Design the base of a 1U mains switch: 2,000 a year, 40 °C, IP20, other equipment directly below. Datum (mm): x from the middle, y back from the front panel, z up from the underside. Slashes combine.

Front (x;z): M4 studs (flange 5.5) ±206;9/35, ±110;22, outer four backed by 2 mm angles; 16.2 button nuts ±75.5;22; 84×26 lamp board −6.5;22.

Rear (y=385, z=21.1): sockets gripping walls to 1.5: 32×24@143/189, 36×28@89, 99×32@−126/−4; M12 fuse holders, 11.2 flats@−65/58; M4 bond@117; 24.3×7.3 header@−196,z15.25.

Floor (x;y): sink M3 −70/45/160;34.5/133.5; boards at z=10, M3 −70/−15/45/105/160;181, 9/81;242.5, −78/168;261/306, 4/86;306, −181.5/−118.5;179.5/212.5/229.5/262.5, −205/−105;40/160, −155;100, −207.5/−184.5;322/365; M4 earths 117/161.5/207.5;356.5, −78;344.5, −165;345.

Sides (y;z): cover M3 22.5/192.5/362.5;35; M4 rack brackets 310/340;17; right, M3 fan bracket 33.5/134.5;11/23; 800 mm² vents at y=84 both, 221 left, 260 right.

Top: cover underside z=42.2, 436 inside, skirts to z=29.2; M3 0/±160;6.5/378.5.

Carries 6 kg at y=190, 1 kg at y=400.

The front studs must hold 9.81 × (6 × 0.19 + 1 × 0.4) = 15 N·m, yet the sockets grip walls of 1.5 mm at most. I laser cut and fold the tray from 1 mm DC01 and powder coat it; with 0.07 mm of coat on each face the wall is 1.14 mm. All threads, the floor round the earth studs, the rear wall round the bond, and the faces that meet the front panel and the sink are masked first, as coat there would insulate the protective earth.

Each side wall turns in 19 mm at the front, so the load passes from the wall, through this flange and the angle behind it, to the corner studs. The front wall is cut to 396 mm to make room. Holes of 6.5 mm pass the studs' flanges.

Front and rear walls return 12 mm at the top to hold six of the cover's twelve nuts. At 435.3 mm wide, the tray leaves 0.35 mm a side inside the skirts for both coats. Reliefs of 3 mm at the corners keep the bends apart.

Each vent field has fifteen slots, 3 × 21 mm: 916 mm² in all, too narrow for a finger, and ending 1.7 mm below the skirts. The sink's holes are countersunk from below, so no head touches the equipment underneath.

CAD program (CadQuery, mm):

```python
"""Tray."""

import cadquery as cq

PANEL_H = 44
PANEL_Z = PANEL_H / 2
BUTTON_X = 75.5
LAMP_SOURCE_X = -31.5
LAMP_OUTPUT_X = 18.5
CORNER_STUD_X, CORNER_STUD_PITCH, WALL_STUD_X = 206, 26, 110  # welded to the back of the front panel
CORNER_STUDS = [(side * CORNER_STUD_X, PANEL_Z + k * CORNER_STUD_PITCH / 2) for side in (-1, 1) for k in (-1, 1)]
WALL_STUDS = [(side * WALL_STUD_X, PANEL_Z) for side in (-1, 1)]
PANEL_STUDS = CORNER_STUDS + WALL_STUDS
COUNTERSINK_D, COUNTERSINK_HOLE = 5.9, 4.6
CLINCH = {3: (4.2, 6.3, 1.5), 4: (5.4, 7.9, 2)}  # shank, body, height
STANDOFF = (3, 4.2, 10)  # thread, barrel, length
CLINCH_STUD = (4, 12)  # thread, length from the sheet's far face
WELD_STUD_HOLE = 6.5
BODY_W, BODY_H, DEPTH = 438, 43.2, 385
SHEET, BEND_R = 1, 1
SKIRT_GAP = 0.35
TRAY_W, TRAY_H = BODY_W - 2 * (SHEET + SKIRT_GAP), BODY_H - SHEET
SIDE_H = TRAY_H - BEND_R  # clears the cover's bends
RETURN_W, CORNER_GAP, CORNER_RELIEF = 12, 0.3, 3
FRONT_WALL_W, CORNER_FLANGE_W = 396, 19  # the side walls turn in beside the front wall and carry the weight to the ears
TOP_SCREW_PITCH, TOP_SCREW_IN = 160, 6.5
TOP_SCREWS = [(k * TOP_SCREW_PITCH, y) for y in (TOP_SCREW_IN, DEPTH - TOP_SCREW_IN) for k in (-1, 0, 1)]
SIDE_SCREW_PITCH, SIDE_SCREW_Z = 170, 35
SIDE_SCREWS = [(DEPTH / 2 + k * SIDE_SCREW_PITCH, SIDE_SCREW_Z) for k in (-1, 0, 1)]
SUPPORT_Y, SUPPORT_PITCH, SUPPORT_Z = 325, 30, 17  # two M4 in each side wall take the rack's rear brackets
SUPPORT_NUTS = [(SUPPORT_Y + k * SUPPORT_PITCH / 2, SUPPORT_Z) for k in (-1, 1)]
BUTTON_PASS, LAMP_WINDOW = 20, (88, 30)  # openings in the tray's front wall
VENT, VENT_PITCH, VENTS, VENT_Z = (21, 3), 5.5, 15, 17
RELAY_VENT_Y = 260  # an intake in the right wall, whose air crosses relays and fuses on its way to the duct
SINK_X, SINK_Y = 45, 30
FIN_MID = 54
SINK_ROW = 49.5
SINK_SCREW_PITCH = 115
SINK_SCREWS = [(k * SINK_SCREW_PITCH, FIN_MID + side * SINK_ROW) for side in (-1, 1) for k in (-1, 0, 1)]
MODULE_PITCH = 60
FAN_Y = SINK_Y + FIN_MID
BRACKET_FIX, BRACKET_FIX_Z = 101, (11, 23)
BRACKET_SCREWS = [(FAN_Y + side * BRACKET_FIX / 2, z) for side in (-1, 1) for z in BRACKET_FIX_Z]
BOARD_T = 1.6
BOARD_Z = STANDOFF[2]
BOARD_TOP = BOARD_Z + BOARD_T
POWER_AT = (SINK_X, 243.5)
POWER_ROWS = {-62.5: (0, MODULE_PITCH, 115), -1: (36,), 17.5: (123,), 62.5: (41, 123)}  # to either side of the middle
POWER_HOLES = sorted({(side * x, y) for x, row in POWER_ROWS.items() for y in row for side in (-1, 1)})
POWER_HOLES = sorted({(side * x, y) for y, row in POWER_ROWS.items() for x in row for side in (-1, 1)})
CONTROL_AT = (-155, 100)
CONTROL_HOLES = [(x, y) for y in (-60, 60) for x in (-50, 50)] + [(0, 0)]
SIGNAL_AT = (-196, DEPTH - 35)
SIGNAL_HOLES = [(x, y) for y in (-28, 15) for x in (-11.5, 11.5)]
LAMP_X = (LAMP_SOURCE_X + LAMP_OUTPUT_X) / 2
SUPPLY_X, SUPPLY_Y, SUPPLY_PITCH = -150, 221, 50  # middle of the pair
SUPPLIES = [(SUPPLY_X, SUPPLY_Y + side * SUPPLY_PITCH / 2) for side in (-1, 1)]
SUPPLY_PX = 63
SUPPLY_PY = 33
SUPPLY_HOLES = [(i * SUPPLY_PX / 2, j * SUPPLY_PY / 2) for j in (-1, 1) for i in (-1, 1)]
REAR_Z = TRAY_H / 2
CUTOUT_PLAY = 0.4
INLETS, INLET = (189, 143), ((36, 28), (32, 24), 20)  # sources 1 and 2
OUTLET_X, OUTLET = 89, ((39, 31), (36, 28), 22)
STRIPS, STRIP = (-126, -4), ((102, 35), (99, 32), 20)
HOLDERS = (-65, 58)
HOLDER_THREAD = 12
HOLDER_FLATS = 11.2
HEADER = (24.3, 9.2, 7.3)
HEADER_WINDOW = (26, 9)
BOND_X = 117  # screw for the rack's bonding strap
EARTH_Y, INLET_EARTH_OFF, STRIP_EARTH_AT, COVER_EARTH_AT = 356.5, 18.5, (-78, 344.5), (-165, 345)
EARTH_STUDS = [*[(x + INLET_EARTH_OFF, EARTH_Y) for x in INLETS], (BOND_X, EARTH_Y), STRIP_EARTH_AT, COVER_EARTH_AT]  # clinched into the floor
VENT_FIELDS = [(1, FAN_Y), (-1, FAN_Y), (-1, SUPPLY_Y), (1, RELAY_VENT_Y)]  # side, middle


def around(middle, points):
    return [(middle[0] + x, middle[1] + y) for x, y in points]


MAINS_POSTS = around(POWER_AT, POWER_HOLES) + [p for at in SUPPLIES for p in around(at, SUPPLY_HOLES)]
POSTS = MAINS_POSTS + around(CONTROL_AT, CONTROL_HOLES) + around(SIGNAL_AT, SIGNAL_HOLES)


def folded(plane, width, height):
    """The section of a sheet that is bent square at the tray's right edge."""
    edge, outside = TRAY_W / 2, BEND_R + SHEET
    return (
        plane.moveTo(edge - width, 0)
        .hLineTo(edge - outside)
        .tangentArcPoint((outside, outside))
        .vLineTo(height)
        .hLineTo(edge - SHEET)
        .vLineTo(SHEET + BEND_R)
        .tangentArcPoint((-BEND_R, -BEND_R))
        .hLineTo(edge - width)
        .close()
    )


# Floor, front and rear walls and return flanges
floor_w = TRAY_W - 2 * (SHEET + CORNER_GAP)
tray = (
    cq.Workplane("XY")
    .box(floor_w, DEPTH, TRAY_H, centered=(True, False, False))
    .edges("|X")
    .fillet(BEND_R + SHEET)
    .faces("<X or >X")
    .shell(-SHEET)
    .cut(cq.Workplane("XY", origin=(0, DEPTH / 2, TRAY_H)).box(2 * TRAY_W, DEPTH - 2 * RETURN_W, 2 * SHEET))
)

# room for the side walls' bends
tray = tray.cut(
    cq.Workplane("XY", origin=(0, DEPTH / 2, 0))
    .rarray(TRAY_W, 1, 2, 1)
    .box(2 * CORNER_RELIEF, DEPTH, 2 * CORNER_RELIEF)
)

# room for the corner flanges
tray = tray.cut(
    cq.Workplane("XY")
    .rarray(TRAY_W, 1, 2, 1)
    .box(TRAY_W - FRONT_WALL_W, 2 * CORNER_RELIEF, TRAY_H, centered=(True, True, False))
).cut(
    cq.Workplane("XY", origin=(0, 0, TRAY_H))
    .rarray(TRAY_W, 1, 2, 1)
    .box(TRAY_W - FRONT_WALL_W, 2 * RETURN_W, 2 * SHEET)
)

# Side walls and corner flanges
wall = folded(cq.Workplane("XZ", origin=(0, DEPTH, 0)), CORNER_RELIEF, SIDE_H).extrude(DEPTH - CORNER_RELIEF)
corner = folded(cq.Workplane("XY", origin=(0, 0, CORNER_RELIEF)), CORNER_FLANGE_W, CORNER_RELIEF).extrude(
    SIDE_H - CORNER_RELIEF
)
side_wall = wall.union(corner)
tray = tray.union(side_wall).union(side_wall.mirror("YZ"))
tray = tray.cut(
    cq.Workplane("XY", origin=(0, DEPTH, 0))
    .rarray(TRAY_W, 1, 2, 1)
    .box(2 * CORNER_RELIEF, 2 * CORNER_RELIEF, 2 * CORNER_RELIEF)
)

# Floor: standoffs, earth studs and the heat sink's screws
tray = (
    tray.copyWorkplane(cq.Workplane("XY", origin=(0, 0, SHEET)))
    .pushPoints(POSTS)
    .hole(STANDOFF[1], SHEET)
    .pushPoints(EARTH_STUDS)
    .hole(CLINCH_STUD[0], SHEET)
)
tray = (
    tray.copyWorkplane(cq.Workplane("YX"))
    .pushPoints([(y, x) for x, y in around((SINK_X, SINK_Y), SINK_SCREWS)])
    .cskHole(COUNTERSINK_HOLE, COUNTERSINK_D, 90, SHEET)
)

# Front wall and corner flanges: the panel's studs, buttons and lamp board pass through
tray = (
    tray.copyWorkplane(cq.Workplane("XZ"))
    .pushPoints(PANEL_STUDS)
    .hole(WELD_STUD_HOLE, SHEET)
    .pushPoints([(-BUTTON_X, PANEL_Z), (BUTTON_X, PANEL_Z)])
    .hole(BUTTON_PASS, SHEET)
    .pushPoints([(LAMP_X, PANEL_Z)])
    .rect(*LAMP_WINDOW)
    .cutBlind(-SHEET)
)

# Rear wall: sockets, fuse holders, bonding nut and signal header
rear = cq.Workplane("XZ", origin=(0, DEPTH, REAR_Z))
for places, (_, (w, h), _) in ((INLETS, INLET), ([OUTLET_X], OUTLET), (STRIPS, STRIP)):
    tray = tray.cut(rear.pushPoints([(x, 0) for x in places]).rect(w + CUTOUT_PLAY, h + CUTOUT_PLAY).extrude(SHEET))
for x in HOLDERS:
    # a thread with two flats that keep the fuse holder from turning
    thread = rear.pushPoints([(x, 0)]).circle((HOLDER_THREAD + CUTOUT_PLAY) / 2).extrude(SHEET)
    flats = rear.pushPoints([(x, 0)]).rect(HOLDER_FLATS + CUTOUT_PLAY, 2 * HOLDER_THREAD).extrude(SHEET)
    tray = tray.cut(thread.intersect(flats))
tray = (
    tray.copyWorkplane(rear)
    .pushPoints([(BOND_X, 0)])
    .circle(CLINCH[4][0] / 2)
    .pushPoints([(SIGNAL_AT[0], BOARD_TOP + HEADER[2] / 2 - REAR_Z)])
    .rect(*HEADER_WINDOW)
    .cutBlind(SHEET)
)

# Side walls: vents, nuts for the cover and the rear brackets, and screws for the fan bracket
for side, y in VENT_FIELDS:
    tray = (
        tray.copyWorkplane(cq.Workplane("YZ", origin=(side * TRAY_W / 2, y, VENT_Z)))
        .rarray(VENT_PITCH, 1, VENTS, 1)
        .slot2D(*VENT, 90)
        .cutBlind(-side * SHEET)
    )
tray = (
    tray.copyWorkplane(cq.Workplane("YZ", origin=(TRAY_W / 2, 0, 0)))
    .pushPoints(SIDE_SCREWS)
    .hole(CLINCH[3][0])
    .pushPoints(SUPPORT_NUTS)
    .hole(CLINCH[4][0])
    .pushPoints(BRACKET_SCREWS)
    .cskHole(COUNTERSINK_HOLE, COUNTERSINK_D, 90, SHEET)
)

# Return flanges: nuts for the cover
tray = (
    tray.copyWorkplane(cq.Workplane("XY", origin=(0, 0, TRAY_H)))
    .pushPoints(TOP_SCREWS)
    .hole(CLINCH[3][0], SHEET)
)

result = tray
```
